We need a stiffener inside each arm of a small aircraft's lower hull, 8 a year. The hull is a 2 mm plastic shell, too soft to seal or carry a leg.

Datum: aircraft centre at the seam; x runs out along the arm, z up.

- The upper half's frame meets yours at z = 0. A 2 mm rubber cord seals there, centred 4.6 mm inside the hull's outer edge.
- Seam screws, 2.9 mm, come up from outside at (70, ±40), (100, ±23), (163, ±9) and (225, 0), through 6.6 mm holes in the shell. Each has a 6 mm sealing washer. All lie inside the cord.
- A 3 × 10 mm dowel stands at (85, 31), half in each frame.
- A leg bolts to a seat 29 mm below the seam, with 2.9 mm tapping screws at x = 110 and 139, which reach 8.5 mm past the shell, and a free 3.4 mm hole at 124.5. A hard landing pulls about 400 N on each screw.
- Neighbouring frames meet yours on the lines y = ±x.

It will see rain and wet grass.

The screws enter from the wet side and lie inside the seal, so their wells must hold water out. That decides for solid resin printing over filament, which can seep between strands. The groove faces up and stays free of supports.

A rail 4.2 mm deep follows the hull's edge. Its groove is 2.6 × 1.5 mm, which squeezes the cord 25% and leaves a fifth of the groove free for it to spread.

Each seam screw gets a 9.6 mm boss with a 6.4 mm well, so 1.6 mm of wall remains. The washer seats 4.5 mm below the seam.

For the leg, two 7 mm bosses stand on the seat's inner face with 2.3 mm pilots 11 mm deep. A keel from x = 100 to 139 and ribs at its ends, all 2 mm thick, spread the pull into the shell. A peg enters the seat's middle hole and places the frame for bonding.

The model, in FreeCAD:

```python
"""Lower frame. Its rail has the seal's groove. A keel and ribs carry the bosses for the leg's screws."""

import math
import FreeCAD as App
import Part
from FreeCAD import Vector

POD_AT = 225
HULL_WALL = 2
BAND_STEP, BAND_KNEE, BAND_TOP = 1.8, 4.2, 5.9  # the raised band round the seam
BELLY = 48
DRAFT = 0.06
ARM_ROWS = [(25, 104, 46, 59), (45, 84, 44, 56), (65, 64, 41, 46), (85, 45, 35, 34), (105, 31, 28.5, 27), (125, 23.5, 24, 25),
            (145, 20, 22, 26), (165, 18, 20.5, 28), (185, 17, 19, 30), (205, 16, 18, 32), (225, 15.5, 17, 33)]
POD_R = 24.7
POD_DEPTH, POD_FOOT_R, POD_DOME = 45, 19.5, 18.5
PAD_AT, PAD_DEPTH, PAD_LENGTH, PAD_WIDTH, PAD_EDGE = 124.5, 29, 43, 19, 3.5  # the leg's flat seat
SCREW_PAIRS = [(70, 40), (100, 23), (163, 9)]
HULL_SCREWS = [(x, s * y) for x, y in SCREW_PAIRS for s in (1, -1)] + [(POD_AT, 0)]
HULL_SCREW_HOLE = 6.6
BOND = 0.15  # glue line
M3_CLEAR = 3.4
TAPPING_PILOT = 2.3
RIB, STRINGER_H, RAIL_H = 2, 6, 4.2
SEAL_IN = 4.6
GROOVE_W = 2.6
GROOVE_DEPTH = 1.5
GROOVE_LIP = 1.1
RAIL_IN = SEAL_IN + GROOVE_W / 2 + GROOVE_LIP  # like SEAL_IN, from the band's face
STRINGER = [(80, 50), *SCREW_PAIRS[:2]]
RIBS, RIB_SPAN = [x for x, _ in SCREW_PAIRS[1:]], 80
UPPER_BOSS_D, LOWER_BOSS_D, HEAD_SEAT, PILOT_DEPTH, BOSS_CLEAR = 7, 9.6, 4.5, 11, 3.6
DOWEL_AT = (85, 31)
DOWEL_D = 3
DOWEL_L = 10
LEAD_IN = 0.4
PEG_PLAY = 0.2
SOCKET_SCREWS = 14.5
FOOT = -3  # the arm's body runs past the seam
FAR = 400


def post(x, y, radius, depth, top=0):
    """A cylinder that hangs down from a height."""
    return Part.makeCylinder(radius, depth, Vector(x, y, top - depth))


def slot(a, b, width):
    """A level slot's outline between the centres of its ends."""
    along = (b - a).normalize() * (width / 2)
    side = Vector(-along.y, along.x, 0)
    return Part.Wire([Part.LineSegment(a - side, b - side).toShape(), Part.Arc(b - side, b + along, b + side).toShape(),
                      Part.LineSegment(b + side, a + side).toShape(), Part.Arc(a + side, a - along, a - side).toShape()])


def arm_section(k, inset):
    """The band at the seam and the arch below it."""
    before, row, after = ARM_ROWS[max(k - 1, 0)], ARM_ROWS[k], ARM_ROWS[min(k + 1, len(ARM_ROWS) - 1)]
    widen, deepen = (math.hypot(1, (after[i] - before[i]) / (after[0] - before[0])) for i in (1, 3))
    half, band = row[1] - inset * widen, row[1] + (BAND_STEP - inset) * widen
    knee, base = BAND_KNEE - 0.4 * inset, BAND_TOP - 0.4 * inset
    rise = row[3] - inset * deepen - base
    at = lambda y, z: Vector(row[0], y, -z)
    flank = [(band - DRAFT * FOOT, FOOT), (band - DRAFT * knee, knee), (half, base)]
    shoulder = 0.3 * inset  # keeps the wall even round the arch
    arch = [(half, base), (half - 1.2 * DRAFT * rise, base + 1.2 * rise + shoulder), (0.4 * half + shoulder, base + rise - shoulder / 2)]
    rim = [at(-y, z) for y, z in flank[::-1]] + [at(y, z) for y, z in flank]
    crown = Part.BezierCurve()
    crown.setPoles([at(y, z) for y, z in arch] + [at(-y, z) for y, z in arch[::-1]])
    return Part.Wire([*Part.makePolygon(rim).Edges, crown.toShape()])


def socket_pad(inset):
    bottom, height = inset - PAD_DEPTH, 12
    reach, width = (PAD_LENGTH - PAD_WIDTH) / 2, PAD_WIDTH - 1.6 * inset
    outlines = [slot(Vector(PAD_AT - reach, 0, bottom + z), Vector(PAD_AT + reach, 0, bottom + z), width + 2 * z * math.tan(math.radians(12)))
                for z in (0, height)]
    pad = Part.makeLoft(outlines, True, True)
    return pad.makeFillet(PAD_EDGE - inset, [e for e in pad.Edges if e.CenterOfMass.z < bottom + 1])


def arm_pod(inset):
    """The round pod at the arm's end, with a domed foot."""
    knee, base = BAND_KNEE - 0.4 * inset, BAND_TOP - 0.4 * inset
    band, end, dome = POD_R + BAND_STEP - inset, POD_DEPTH - inset, POD_DOME - inset
    at = lambda r, z: Vector(POD_AT - r, 0, -z)
    corner, top = at(POD_FOOT_R - inset, end), at(POD_R - inset, base)
    inward, upward = Vector(1, 0, 0), (top - corner).normalize()
    half_angle = inward.getAngle(upward) / 2
    reach = dome / math.tan(half_angle)
    centre = corner + (inward + upward).normalize() * (dome / math.sin(half_angle))
    start, finish = corner + inward * reach, corner + upward * reach
    outline = Part.makePolygon([start, at(0, end), at(0, FOOT), at(band - DRAFT * FOOT, FOOT), at(band - DRAFT * knee, knee), top, finish])
    arc = Part.Arc(finish, centre + (corner - centre).normalize() * dome, start).toShape()
    return Part.Face(Part.Wire([*outline.Edges, arc])).revolve(Vector(POD_AT, 0, 0), Vector(0, 0, 1), 360)


def arm_body(inset):
    """One arm with its pod and pad, inset from the outer skin."""
    arm = Part.makeLoft([arm_section(k, inset) for k in range(len(ARM_ROWS))], True, False, False, 8)
    return arm.fuse([arm_pod(inset), socket_pad(inset)]).removeSplitter()


def seam_line(inset):
    """The closed line round the hull's seam, so far inside the band's face, with one arm along +x."""
    flank = []
    for before, row, after in zip(ARM_ROWS[1:], ARM_ROWS[2:-2], ARM_ROWS[3:]):
        slope = (after[1] - before[1]) / (after[0] - before[0])
        flank.append(Vector(row[0], row[1] + BAND_STEP * math.hypot(1, slope), 0) + Vector(slope, -1, 0).normalize() * inset)
    waist = Vector(1, 1, 0) * ((flank[0].x + flank[0].y) / 2)
    band, half = POD_R + BAND_STEP, ARM_ROWS[-2][1] + BAND_STEP
    pod, neck = Vector(POD_AT, 0, 0), Vector(POD_AT - math.sqrt(band ** 2 - half ** 2), half, 0)
    inward = (pod - neck).normalize()
    flank = [*flank[1:], neck - Vector(0, inset, 0)]
    bend = [flank[-1], neck + (inward - Vector(0, 1, 0)).normalize() * inset, neck + inward * inset]
    other = [Vector(point.x, -point.y, 0) for point in bend]
    spline = Part.BSplineCurve()
    spline.interpolate(Points=[*(Vector(point.y, point.x, 0) for point in flank[::-1]), waist, *flank],
                       InitialTangent=Vector(0, -1, 0), FinalTangent=Vector(1, 0, 0))
    edges = [spline.toShape(), Part.Arc(*bend).toShape(),
             Part.Arc(bend[-1], pod + Vector(band - inset, 0, 0), other[-1]).toShape(), Part.Arc(*other[::-1]).toShape()]
    return Part.Wire([edge.rotated(Vector(0, 0, 0), Vector(0, 0, 1), -90 * k) for k in range(4) for edge in edges])


def frame_plan():
    """The arm's share of the plan outside the rail's inner edge. The hull's skin trims it to a rail that nests in the band."""
    x = BOND / math.sqrt(2)
    share = Part.makePolygon([Vector(x, 0, 0), Vector(x + FAR, -FAR, 0), Vector(x + FAR, FAR, 0), Vector(x, 0, 0)])
    return Part.Face(share).cut(Part.Face(seam_line(RAIL_IN)))


def stringers():
    """The two runs that tie an arm's inner bosses to its rail."""
    runs = [(Vector(x0, s * y0, 0), Vector(x1, s * y1, 0)) for (x0, y0), (x1, y1) in zip(STRINGER, STRINGER[1:]) for s in (1, -1)]
    return [Part.Face(slot(a, b, RIB)).extrude(Vector(0, 0, -STRINGER_H)) for a, b in runs]


socket_screws = [(PAD_AT + s * SOCKET_SCREWS, 0) for s in (-1, 1)]
floor = PAD_DEPTH - HULL_WALL

rail = frame_plan().extrude(Vector(0, 0, -RAIL_H))
ribs = [Part.makeBox(RIB, RIB_SPAN, BELLY, Vector(x - RIB / 2, -RIB_SPAN / 2, -BELLY)) for x in [*RIBS, socket_screws[1][0]]]
keel = Part.makeBox(socket_screws[1][0] - RIBS[0], RIB, BELLY, Vector(RIBS[0], -RIB / 2, -BELLY))
pod_rib = Part.makeBox(RIB, RIB_SPAN, 2 * STRINGER_H, Vector(POD_AT - RIB / 2, -RIB_SPAN / 2, -2 * STRINGER_H))
bosses = [post(x, y, LOWER_BOSS_D / 2, BELLY) for x, y in HULL_SCREWS]
bosses.append(post(*DOWEL_AT, UPPER_BOSS_D / 2, DOWEL_L / 2 + 2))
frame = rail.fuse([*stringers(), *ribs, keel, pod_rib, *bosses]).removeSplitter()
frame = frame.common(arm_body(HULL_WALL + BOND))

sockets = [post(x, y, UPPER_BOSS_D / 2, floor) for x, y in socket_screws]
# a peg enters the pad's middle hole
peg = [post(PAD_AT, 0, M3_CLEAR / 2 + 0.6, floor), post(PAD_AT, 0, (M3_CLEAR - PEG_PLAY) / 2, PAD_DEPTH - LEAD_IN)]
frame = frame.fuse([*sockets, *peg]).removeSplitter()

groove = Part.Face(seam_line(SEAL_IN - GROOVE_W / 2)).cut(Part.Face(seam_line(SEAL_IN + GROOVE_W / 2)))
frame = frame.cut(groove.extrude(Vector(0, 0, -GROOVE_DEPTH)))

holes = [post(*DOWEL_AT, DOWEL_D / 2 + 0.05, DOWEL_L / 2),
         Part.makeCone(DOWEL_D / 2 + 0.05, DOWEL_D / 2 + 0.05 + LEAD_IN, LEAD_IN, Vector(*DOWEL_AT, -LEAD_IN))]
holes += [Part.makeCylinder(TAPPING_PILOT / 2, PILOT_DEPTH, Vector(x, y, -floor)) for x, y in socket_screws]
holes += [post(x, y, BOSS_CLEAR / 2, BELLY) for x, y in HULL_SCREWS]
holes += [post(x, y, HULL_SCREW_HOLE / 2 - 0.1, BELLY, -HEAD_SEAT) for x, y in HULL_SCREWS]

result = frame.cut(holes).removeSplitter()
Part.show(result)
```
